- Four cables hang through a steel tube in a robot joint and twist a full turn either way. This part keeps them from rubbing on the steel.
- Tube: bore 13.
- Shoulders of bore 12 close both ends, 91.0 apart, and are the only thing that can hold the part.
- The largest plug to be pushed through is 10.2 × 5.2 mm.
- Temperature: 20 °C at fitting, up to 80 °C in work.
- 400 a year; it should slide in by hand.

The plug measures 11.45 across its corners, so the wall has to be thin. PTFE sleeving with a 0.5 mm wall and an outside of 12.9 leaves a bore of 11.9, and the plug passes. PTFE also lets the cables slide as they twist, without grease.

The sleeve is stock, so the only work is a square cut at each end. With 0.1 mm of play in the tube it goes in by hand. Its outside is larger than the 12 mm shoulders, so they trap it and no adhesive is needed.

Length is the one size that takes thought. PTFE grows by about 0.65 mm over 90 mm when it warms by 60 K. I cut it to 90.3, which leaves 0.7 between the shoulders, so it doesn't buckle into the passage when hot.

The part in build123d (millimetres):

```python
"""Tube liner."""

from build123d import *

TUBE_S = 10.7
TUBE_END = 101
LINER_D, LINER_WALL = 12.9, 0.5


def section(outside, inside=()):
    """The half section of a turned piece, in the XZ plane."""
    corners = [*outside, *(inside[::-1] or [(0, outside[-1][1]), (0, outside[0][1])])]
    with BuildSketch(Plane.XZ) as half:
        with BuildLine():
            Polyline([(c[0] / 2, c[1]) for c in corners], close=True)
        make_face()
        for d, z, size in (c for c in corners if len(c) == 3):
            chamfer(half.vertices().sort_by_distance((d / 2, z))[0], size)
    return half.sketch


def band(outside, bore, z, width):
    """The half section of a plain ring."""
    return section([(outside, z), (outside, z + width)], [(bore, z), (bore, z + width)])


TUBE_L = TUBE_END - TUBE_S

with BuildPart() as liner:
    revolve(band(LINER_D, LINER_D - 2 * LINER_WALL, 0, TUBE_L), Axis.Z)

result = liner.part
```
